Every folding arm of a large drone is held open by a hand lever, 8,000 a year, which turns on an 8 mm pin in a fork and hooks behind a catch on the arm. With the origin on the arm's axis beside the hinge pivot, x outward and z along the pivot, the pin stands at (-48, -41.5) between cheeks 68.2 mm apart, the catch is a round head 8.5 mm across at y -39.5, z 0 with its far face at x 15, and the arm behind it is flat at y -34.5; a sprung locking pin with a bush 8 mm across and 6 long needs 18.5 mm of depth at (-28, -43) from the upper end, and a 3 x 2 mm magnet must face a switch at x 1.5, z 14. Someone leaning on the arm's end with 200 N, 575 mm out, pulls the catch with 1.5 kN, and the lever must not open under that, in rain and grit.

The outline is the same over the whole height, so the lever is a slice of 6061-T6 extrusion, 67.5 mm long. That leaves 0.7 mm between the cheeks for a disc spring. Milling the hook and handle from solid 8,000 times would cost far more.

The hook's face stands at x 15.05, just behind the catch. It bears on the head within about a millimetre of the pin's line, so the pull hardly tries to turn the lever, and friction holds it. The strip between pin and hook is 3.5 mm thick. Its middle lies up to 7.3 mm off the line of pull, so 1.5 kN gives 6 MPa of tension and 80 of bending. That is 86 in all, averaged over the lever's length, against about 275 at yield.

Beyond the hook, the section runs on to x 66 as a curved handle for the fingers. A thicker lump near the pin holds the stepped bore for the locking pin. The pin's hole is reamed to 8.1 mm, and the magnet sits in a pocket 2 mm deep.

The model, in CadQuery:

```python
"""Latch lever. A slice of extrusion. Its hook drops behind the head of the catch screw, in line with its pin, so that no load opens it.
Shut, the safety pin locks it to the fork's cheek until a finger presses it; a disc spring keeps it wherever else it is set.
x and y are counted from the arm's axis beside the pivot, but z from the lever's lower end, 34.1 below that axis."""

import math
import cadquery as cq

BUSH_FLANGE = 1
KNUCKLE_H = 33
CATCH_X, CATCH_Y, CATCH_FLAT = 8, -43, -34.6  # the block that carries the catch, and where the cut behind it ends, 0.1 outside the arm's own face
CATCH_HEAD = 5
CATCH_SHIMS = (5.1, 8, 2)
FORK_GAP = KNUCKLE_H + BUSH_FLANGE + 0.1
LATCH_PIN = (-48, -41.5)
LATCH_PIN_D = 8
LATCH_GAP = 0.7
LATCH_H, HOOK_X, HOOK_TIP = 2 * FORK_GAP - LATCH_GAP, CATCH_X + CATCH_SHIMS[2] + CATCH_HEAD + 0.05, CATCH_FLAT + 0.05
SAFETY_AT = (-28, -43)
SAFETY_FLANGE = (7, 1.5)
SAFETY_BUSH, SAFETY_SPRING = (8, 6), {"wire": 0.6, "outer": 6.4, "active_coils": 6, "free_length": 16, "fitted_length": 11}
SAFETY_DEPTH = SAFETY_BUSH[1] + SAFETY_FLANGE[1] + SAFETY_SPRING["fitted_length"]
SENSOR_AT = (1.5, CATCH_Y - 2, 14)
MAGNET = (3, 2)
LATCH_SECTION = [(-56, -49.5, 2), (40, -49.5, 20), (58, -44, 8), (66, -46, 1), (66, -42.5, 1), (57, -40.4, 10), (40, -46, 18), (HOOK_X + 9, -46, 2), (HOOK_X + 6, HOOK_TIP, 1),
                 (HOOK_X + 1.6, HOOK_TIP, 0.5), (HOOK_X, -37.5, 2), (HOOK_X, -46, 0.5), (-20, -46, 1), (-23, -37, 3), (-33, -37, 3), (-35, -46, 0.8), (-39, -46, 1),
                 (-42.5, -34.3, 3), (-53, -34.3, 3), (-58.5, -42.5, 1)]
MAGNET_AT = (SENSOR_AT[0], -46, FORK_GAP + SENSOR_AT[2])


def outline(points):
    """A closed wire through corners (x, y, radius), each rounded."""
    corners = [cq.Vector(x, y) for x, y, _ in points]
    wire = cq.Workplane("XY")
    for k, here in enumerate(corners):
        radius = points[k][2]
        back = (corners[k - 1] - here).normalized()
        ahead = (corners[(k + 1) % len(corners)] - here).normalized()
        half = back.getAngle(ahead) / 2
        reach = radius / math.tan(half)
        start, end = here + back * reach, here + ahead * reach
        middle = here + (back + ahead).normalized() * (radius / math.sin(half) - radius)
        wire = wire.lineTo(start.x, start.y) if k else wire.moveTo(start.x, start.y)
        wire = wire.threePointArc((middle.x, middle.y), (end.x, end.y))
    return wire.close()


lever = outline(LATCH_SECTION).extrude(LATCH_H)
lever = (
    lever.faces(">Z").workplane(origin=(0, 0, 0))
    .pushPoints([LATCH_PIN]).hole(LATCH_PIN_D + 0.1)
)
lever = (
    lever.faces(">Z").workplane(origin=(0, 0, 0))
    .pushPoints([SAFETY_AT])
    .cboreHole(SAFETY_FLANGE[0] + 0.2, SAFETY_BUSH[0] + 0.1, SAFETY_BUSH[1], SAFETY_DEPTH)
)
magnet_hole = cq.Workplane("XZ", origin=MAGNET_AT).circle((MAGNET[0] + 0.1) / 2).extrude(MAGNET[1])

result = lever.cut(magnet_hole)
```
